- Front and top of the sealed electronics box on a driverless truck's roof.
- Datum: middle of the box's underside; x rearwards, z up.
- Two upright side frames, 567 × 523 mm, stand 656 mm apart over their outer faces. A 2.5 mm rear wall ends at x = 286, z = 525.5.
- On top: a 1.5 kg navigation lidar at x = 33, with three M6 screws on a 90 mm circle and a cable below. Two stand feet around x = −135.5 are fixed at 110 × 164 mm, also with a cable. An antenna with a 22 mm stem is at x = 200, y = 230.
- On the front: a camera with a 22 mm stem at z = 250.
- Cold store: drips from above, condensation.
- 300 a year.

Drips fall on the top and can run over the front edge, so I want no seam there. Front and top are one 2.5 mm DC01 sheet with a single bend, 656 mm wide. The top runs over the rear wall's upper edge, so that seam faces away from the drips. The shell is welded to the frames and powder-coated with them.

One bend also keeps the blank simple: all holes are laser-cut in the flat. The lidar gets three 6.6 mm clearance holes, screwed from inside, and a 16 mm grommet hole for its cable. The stand feet are screwed from outside, where 2.5 mm is too thin for a good thread. Their four 6.4 mm holes take self-clinching M5 nuts, next to another 16 mm cable hole. Camera and antenna each pass a 22.3 mm hole and are clamped by a nut behind the sheet.

The top is flat, so water can stand on it. Under a lidar set down dry it would creep to the screw holes, and a 5 mm cable would leave 3.5 mm of air all round in a plain grommet's 12 mm bore. So both 16 mm holes get membrane grommets that close round the cable. After coating, the lidar's base, the stand feet and the flanges of antenna and camera are set in neutral silicone, with an unbroken bead round their holes. The feet's screws get it under their heads too, or water would run down past them from above. Whoever changes one of these parts has to clean off the old bead and lay a new one.

The model, in CadQuery:

```python
"""Box shell."""

import cadquery as cq

CLEAR = {3: 3.4, 4: 4.5, 5: 5.5, 6: 6.6, 8: 9, 10: 11, 12: 13.5, 16: 17.5, 20: 22}
CLINCH = {4: (5.4, 7.9), 5: (6.4, 8.7)}
PANEL_HOLE = 22.3
BOX_X = (872, 1444)
BOX_Y = (-556, 100)
BOX_HIGH = 528
BOX_SHEET = 2.5
BOX_LONG, BOX_WIDE = BOX_X[1] - BOX_X[0], BOX_Y[1] - BOX_Y[0]
STAND_X = (-208, -63)
STAND_HALF = 60
LIDAR_X = 33
FRONT_CAMERA_Z = 250

STAND_AT, LIDAR_AT = (sum(STAND_X) / 2, 0, BOX_HIGH), (LIDAR_X, 0, BOX_HIGH)
FRONT_CAMERA = (-BOX_LONG / 2, 0, FRONT_CAMERA_Z)
ANTENNA_AT = (200, 230, BOX_HIGH)
SMALL_HOLE = 16

x, r = BOX_LONG / 2, 2 * BOX_SHEET  # r is the outer bend radius
shell = (
    cq.Workplane("XZ")
    .moveTo(-x, 0)
    .lineTo(-x, BOX_HIGH - r)
    .tangentArcPoint((r, r))
    .lineTo(x, BOX_HIGH)
    .lineTo(x, BOX_HIGH - BOX_SHEET)
    .lineTo(-x + r, BOX_HIGH - BOX_SHEET)
    .tangentArcPoint((-BOX_SHEET, -BOX_SHEET))
    .lineTo(-x + BOX_SHEET, 0)
    .close()
    .extrude(BOX_WIDE / 2, both=True)
)

# What covers these holes is set in neutral silicone; the two cable holes take membrane grommets
shell = (
    shell
    .copyWorkplane(cq.Workplane("XY", origin=STAND_AT))
    .rarray(110, 2 * STAND_HALF + 44, 2, 2)
    .hole(CLINCH[5][0], 5)
    .copyWorkplane(cq.Workplane("XY", origin=LIDAR_AT))
    .polarArray(90 / 2, 0, 360, 3)
    .hole(CLEAR[6], 5)
    .copyWorkplane(cq.Workplane("XY", origin=(0, 0, BOX_HIGH)))
    .pushPoints([LIDAR_AT[:2], STAND_AT[:2]])
    .hole(SMALL_HOLE, 5)
    .copyWorkplane(cq.Workplane("ZY", origin=FRONT_CAMERA))
    .pushPoints([(0, 0)])
    .hole(PANEL_HOLE, 5)
    .copyWorkplane(cq.Workplane("XY", origin=ANTENNA_AT))
    .pushPoints([(0, 0)])
    .hole(PANEL_HOLE, 5)
)

result = shell
```
